- Joins a guided air cylinder to the bar of a transfer comb, which it pushes forward and pulls back every few seconds.
- Datum: the middle of the cylinder's front plate, at the height of its threads. Three M6 threads lie at x = -50, 0 and 50. That plate reaches to x = ±62, from 11 above the threads to 45 below.
- Comb bar: 30 x 30 slotted profile along x, its middle 40 below the threads. The slot facing the cylinder takes M5 slot nuts anywhere along it.
- The bar may stand 6 to 9 mm in front of the cylinder's plate; further out, the comb and the M6 heads would run into the track's fence and a stripper at full stroke.
- The comb lies on the bar, its screw heads reaching 10 below the M6 threads' line.
- Loads: 320 N forward, which a jam can put on the comb's end, 430 to one side; 196 N sideways.
- Indoors, dry; 30 a year.

Two rows of screws 40 mm apart have to be joined across a narrow gap, so a flat plate is enough. I mill it from 6061 aluminium, 166 x 64 x 8, and anodise it black.

The width comes from the lower screws. Their heads face the cylinder at a height where its front plate is in the way. At x = ±74 an M5 head, 4.25 in radius, starts at 69.75 and passes beside the plate's edge at 62. The three M6 screws go in from the comb's side, above the comb's own screw heads.

A jam at the comb's end tips the bar about the cylinder plate's edge and pulls the far lower screw with 320 x (430 - 62)/(62 + 74) = 866 N, 40 mm from the upper row. On 50 mm of the width, 50 x 8²/6 = 533 mm³, that is 65 MPa, a quarter of the yield. The corners have a 4 mm radius.

CAD program (OpenSCAD, mm):

```openscad
// Push plate. z = 0 is its lower edge, 55 below the line of the M6 threads; y = 0 is the middle of its thickness, and +y points to the comb.

$fn = 96;

TRACK_Z = 74;
PUSH_PLATE = [166, 8, 64];
PUSH_SCREWS = [for (x = [-50, 0, 50]) [x, 104]];
PUSH_BAR_SCREWS = [-74, 74];
COMB_BAR = 30;
COMB_Z = TRACK_Z + 5;
M5_CLEARANCE = 5.5;
M6_CLEARANCE = 6.6;
CORNER_R = 4;

bottom = COMB_Z - COMB_BAR;

module drill(points, d) {
    for (p = points)
        translate(p) circle(d = d);
}

module profile() {
    difference() {
        offset(r = CORNER_R) offset(delta = -CORNER_R)
            translate([-PUSH_PLATE[0] / 2, 0])
                square([PUSH_PLATE[0], PUSH_PLATE[2]]);
        drill([for (p = PUSH_SCREWS) p - [0, bottom]], M6_CLEARANCE);
        drill([for (x = PUSH_BAR_SCREWS) [x, COMB_BAR / 2]], M5_CLEARANCE);
    }
}

rotate([90, 0, 0])
    linear_extrude(height = PUSH_PLATE[1], center = true)
        profile();
```
